Cover for the forearm of a small robot arm, over motors, belts and leads. Origin: elbow axis, at the underside of the cast chassis.

- The chassis rim is at z = 36. In plan it has a tail of radius 57 about the origin, a nose of radius 53 about (175, 0), and bulging flanks about 129 mm apart.
- M4 threads in the rim: (143, ±52) and (-43.5, ±28).
- Two motors, 40 mm square, stand at (79, -29) and (45, 20) and reach z = 162.
- A fixed connector plate fills z = 185 to 187: radius 42 about the origin, 28 about (90, 0), with a notch of radius 12 about each of the threads at (-43.5, ±28). The cover must lift off over it with the leads plugged.
- A vertical shaft at (175, 0) carries a 36 mm collar that dives to z = 76. The shaft needs greasing without removing the cover.
- Only hand loads; fast motion; oily air.
- 60 a year.

Sixty a year will not repay a mould for a deep shell with a hump and a tower, so it is printed in PA12 powder, smoothed and painted. The wall is 2.5 mm.

The skirt starts about 3.4 mm inside the chassis rim and leans in by 2°. The roof is low at the nose and rises to a hump at z = 187 over the motors. The hump's top is open, 0.5 mm larger than the connector plate all round, so the cover passes over it.

Round the shaft a tower rises to z = 205 with a 39 mm mouth, leaving the collar 1.5 mm each side. An 8 mm hole in its front gives access for grease.

Four 11 mm scallops let a driver down to lugs 4 mm thick. Nylon creeps under a tight screw, so each lug has a 6.3 mm hole for a bonded steel sleeve that takes the clamping force.

The part in build123d (millimetres):

```python
"""Forearm cover."""

from functools import cache
from math import asin, atan2, cos, degrees, dist, radians, sin, sqrt, tan
from build123d import *

ADD, CUT = Mode.ADD, Mode.SUBTRACT
RIGHT = (1, 0, 0)
CENTRE = [(0, 0)]


def polar(r, angle, about=(0, 0)):
    return about[0] + r * cos(radians(angle)), about[1] + r * sin(radians(angle))


def mirrored(*spots):
    return [(x, side * y) for x, y in spots for side in (1, -1)]


LINK_2 = 175
NOSE_R = 55
TAIL_R = 59
FLANK_R = 490
CHASSIS_H = 36
COVER_INSET, COVER_DRAFT, COVER_WALL, COVER_EDGE, COVER_H = 5, 2, 2.5, 8, 187
ROOF = [(232, 97), (181, 133), (120, 161), (50, 171), (-62, 172)]
HUMP_X, HUMP_Z, HUMP_FRONT, HUMP_REAR, HUMP_DRAFT, HUMP_EDGE, HUMP_BLEND = 96, 125, 36, 50, 4, 3, 4
TOWER_Z, TOWER_H, TOWER_D, TOWER_BLEND, TOWER_EDGE = 100, 205, (50, 46), 8, 1.5
TOWER_MOUTH = 39  # the top collar dives through it
GREASE_Z, GREASE_HOLE = 148, 8
COVER_SCREWS, COVER_LUG_T, SCALLOP, SCALLOP_DRAFT = mirrored((143, 52), (-43.5, 28)), 4, 11, 1
SLEEVE_D, SLEEVE_GAP = 6, 0.3  # steel, bonded into each lug of the cover; it takes the screw's force
TOP_PLATE_REAR = 42
TOP_PLATE_FRONT = 28
TOP_PLATE_X = 90
TOP_PLATE_NOTCH = 12
TOP_PLATE_GAP = 0.5
QUILL_AT = (LINK_2, 0)


def bearing_of(a, b):
    return degrees(atan2(b[1] - a[1], b[0] - a[0]))


def turned(*profile, mode=ADD, spots=CENTRE, on=Plane.XY):
    """A revolved outline of (diameter, z) corners, at each spot of a plane."""
    with BuildSketch(Plane.XZ) as section:
        Polygon(*[(d / 2, z) for d, z in profile], align=None)
    solid = revolve(section.sketch, Axis.Z, mode=Mode.PRIVATE)
    with Locations(*[on.location * Pos(*spot) for spot in spots]):
        add(solid, mode=mode)


def rod(d, z0, z1, mode=ADD, spots=CENTRE, on=Plane.XY, bore=0):
    turned((bore, z0), (d, z0), (d, z1), (bore, z1), mode=mode, spots=spots, on=on)


def race_track(a, ra, b, rb, z=0):
    """Two circles about a and b and the tangents between them."""
    heading, spread = bearing_of(a, b), 90 - degrees(asin((ra - rb) / dist(a, b)))
    with BuildSketch(Plane.XY.offset(z)) as plan:
        with BuildLine():
            far = ThreePointArc(*[polar(rb, heading + k * spread, b) for k in (-1, 0, 1)])
            near = ThreePointArc(*[polar(ra, heading + turn, a) for turn in (spread, 180, -spread)])
            Line(far @ 1, near @ 0)
            Line(near @ 1, far @ 0)
        make_face()
    return plan.sketch


def forearm_plan(inset=0, z=0):
    """Nose and tail circles between two flank arcs."""
    to_tail, to_nose = FLANK_R - TAIL_R, FLANK_R - NOSE_R
    x = (to_tail ** 2 - to_nose ** 2 + LINK_2 ** 2) / (2 * LINK_2)
    y = sqrt(to_tail ** 2 - x ** 2)
    tail, nose = polar(TAIL_R - inset, degrees(atan2(y, -x))), polar(NOSE_R - inset, degrees(atan2(y, LINK_2 - x)), QUILL_AT)
    with BuildSketch(Plane.XY.offset(z)) as plan:
        with BuildLine():
            ThreePointArc((nose[0], -nose[1]), (LINK_2 + NOSE_R - inset, 0), nose)
            ThreePointArc(nose, (x, FLANK_R - inset - y), tail)
            ThreePointArc(tail, (inset - TAIL_R, 0), (tail[0], -tail[1]))
            ThreePointArc((tail[0], -tail[1]), (x, y + inset - FLANK_R), (nose[0], -nose[1]))
        make_face()
    return plan.sketch


def scallop_section(spot, d, z):
    with BuildSketch(Plane((*spot, z), (*spot, 0), (0, 0, 1))) as section:
        Circle(d / 2)
    return section.sketch


def scallops(d, z):
    """Room over the cover's screws, widening upward."""
    for spot in COVER_SCREWS:
        loft([scallop_section(spot, d + 2 * (h - z) * tan(radians(SCALLOP_DRAFT)), h) for h in (z, (z + COVER_H) / 2, COVER_H)], mode=CUT)


def top_plate_plan(gap=0, z=0):
    """Notched for the scallops over the cover's tail screws."""
    with BuildSketch(Plane.XY.offset(z)) as plan:
        add(race_track((0, 0), TOP_PLATE_REAR + gap, (TOP_PLATE_X, 0), TOP_PLATE_FRONT + gap))
        with Locations(*COVER_SCREWS):
            Circle(TOP_PLATE_NOTCH - gap, mode=CUT)
    return plan.sketch


@cache
def cover_body(wall):
    """The cover as a solid, wall inside its skin: shoulder, hump and quill tower."""
    roof = [(x, z - wall * (1.25 if x > HUMP_X else 1)) for x, z in ROOF]
    with BuildPart() as body:
        extrude(forearm_plan(COVER_INSET + wall, CHASSIS_H), COVER_H, taper=COVER_DRAFT)
        with BuildSketch(Plane.XZ.offset(-100)):
            with BuildLine():
                Spline(*roof)
                Polyline(roof[-1], (roof[-1][0], 300), (roof[0][0], 300), roof[0])
            make_face()
        extrude(amount=200, mode=CUT)
        fillet(body.faces().sort_by(Axis.Z)[-1].edges(), COVER_EDGE - wall)
        hump = extrude(race_track((0, 0), HUMP_REAR - wall, (HUMP_X, 0), HUMP_FRONT - wall, HUMP_Z), COVER_H - HUMP_Z - wall, taper=HUMP_DRAFT,
                       mode=Mode.PRIVATE)
        add(hump.fillet(HUMP_EDGE - wall, hump.edges().group_by(Axis.Z)[-1]))
        if not wall:
            fillet(body.edges(Select.NEW), HUMP_BLEND)
        turned((0, TOWER_Z), (TOWER_D[0] - 2 * wall, TOWER_Z), (TOWER_D[1] - 2 * wall, TOWER_H - wall), (0, TOWER_H - wall), spots=[QUILL_AT])
        if wall:
            rod(TOWER_MOUTH, TOWER_H - wall, TOWER_H, spots=[QUILL_AT])
            scallops(SCALLOP + 2 * wall, CHASSIS_H)
        else:
            fillet(body.edges(Select.NEW), TOWER_BLEND)
            fillet(body.edges().group_by(Axis.Z)[-1], TOWER_EDGE)
    return body.part


TOWER_NOSE = Plane((LINK_2 + (TOWER_D[0] + (TOWER_D[1] - TOWER_D[0]) * (GREASE_Z - TOWER_Z) / (TOWER_H - TOWER_Z)) / 2, 0, GREASE_Z), z_dir=RIGHT)


@cache
def make_forearm_cover():
    with BuildPart() as cover:
        add(cover_body(0))
        scallops(SCALLOP, CHASSIS_H + COVER_LUG_T)
        add(cover_body(COVER_WALL), mode=CUT)
        turned((0, CHASSIS_H), (SCALLOP, CHASSIS_H), (SCALLOP - 0.5, CHASSIS_H + COVER_LUG_T), (0, CHASSIS_H + COVER_LUG_T), spots=COVER_SCREWS)
        rod(SLEEVE_D + SLEEVE_GAP, CHASSIS_H, CHASSIS_H + COVER_LUG_T, CUT, COVER_SCREWS)
        extrude(top_plate_plan(TOP_PLATE_GAP, COVER_H - 4), 4, mode=CUT)
        rod(GREASE_HOLE, -2 * COVER_WALL, 1, CUT, on=TOWER_NOSE)
    return cover.part


result = make_forearm_cover()
```
